- Keeps an 8 mm jacketed antenna wire taut as it leaves its spool on a space probe. The roller must always try to run a little faster than the wire.
- Wire speed: up to 38.9 mm/s. The roller's shaft turns at 15 rpm.
- Datum: midway between two side plates whose inner faces stand at ±66 mm. The shaft is 14.96 mm across; its collar begins at +61 mm.
- A slip clutch, 26 mm outside, fills the shaft from -64.5 to -44 mm and drives the roller. It slips at 0.1 N m.
- The wire wanders ±50 mm along the roller, pressed on by an idle roller on a fixed axle.
- Vacuum, no lubricant. 4 a year.

Speed fixes the diameter. At 15 rpm a surface needs a radius of 24.8 mm to match 38.9 mm/s, so I take 25 mm, which gives 39.3 mm/s. The clutch slips away the difference and leaves a steady pull of 0.1/0.025 = 4 N on the wire.

The roller runs from -64 to +60.7 mm. That covers the wire's wander with its own width and stops 0.3 mm short of the collar. One end has a 26.2 mm seat, 20 mm deep, into which the clutch is bonded. The rest is bored 15.25 mm, so it rides on the shaft with 0.3 mm of play and turns freely while the clutch slips.

I turn it from phenolic laminate rod. It runs dry on the shaft and weighs about 0.3 kg, half as much as aluminium. Four a year are quickly made in two chuckings, and the outer edges are chamfered by 1 mm to spare the jacket.

The part in CadQuery (millimetres):

```python
"""Drive roller."""

import cadquery as cq

PLATE_IN = 66
ROLLER_R = 25
CLUTCH = (15.1, 26, 1.5 - PLATE_IN, 22 - PLATE_IN)
CLUTCH_SEAT = 26.2
DRIVE_ROLLER = (2 - PLATE_IN, PLATE_IN - 5.3)

bottom, top = DRIVE_ROLLER

piece = (
    cq.Workplane("XY", origin=(0, 0, bottom))
    .circle(ROLLER_R)
    .extrude(top - bottom)
    .edges("%CIRCLE")
    .chamfer(1)
    .faces(">Z")
    .workplane()
    .hole(15.25)
    .faces("<Z")
    .workplane()
    .hole(CLUTCH_SEAT, CLUTCH[3] - bottom)
)

for end in ("<Z", ">Z"):
    piece = piece.faces(end).edges(cq.selectors.RadiusNthSelector(0)).chamfer(0.5)

result = piece
```
